The front and rear walls of an oil tank are 4 mm plate, and each needs a ledge on its top edge to carry a 3 mm drip tray and hold the lid's screws. The ledge runs between two end flanges, 730 mm apart, 5 mm thick and 35 mm wide, and the tray lies across all of them; six M6 screws stand 19 mm in from the wall's outer face, at 66, 198 and 330 mm to each side of the middle, and the lid's edge with its gasket begins 2 mm in from that face. The lid and its equipment weigh about 200 kg and rest on a spacer at each screw; with two ledges a tank, 400 are needed a year.

The ledge is a plain strip, so I saw it from 35 x 5 mm flat bar in S235, which welds to the tank. At 5 mm it lies flush with the end flanges and the tray rests flat. At 35 mm it carries their width round the tank and gives the gasket 33 mm to lie on.

The M6 threads are cut after welding, through tray and rail in one. They line up that way and are 8 mm long, where the rail alone would give 5.

The screws stand 15 mm inside the wall's inner face, so the lid's weight bends the rail. If one rail carried everything, each screw's place would take 200 kg x 9.81 / 6 = 327 N, or 4.9 N m. Over the 132 mm pitch that is 9 MPa, and no gussets are needed.

The model, in CadQuery:

```python
"""Top rail. Lies on a wall's top edge, between the end plates' flanges; the outer edge is y = 0."""

import cadquery as cq

M6 = (6, 1)
TANK_L = 800
SHELL_W = 590
PLATE = 5
FLANGE = 35
RAIL_L = TANK_L - 2 * FLANGE
RAIL_SCREW_X, RAIL_SCREW_Y = (-330, -198, -66, 66, 198, 330), 276

rail = (
    cq.Workplane("XY")
    .box(RAIL_L, FLANGE, PLATE, centered=(True, False, False))
    .faces(">Z")
    .workplane(origin=(0, 0, PLATE))
    .pushPoints([(x, SHELL_W / 2 - RAIL_SCREW_Y) for x in RAIL_SCREW_X])
    .hole(M6[0])
)

result = rail
```
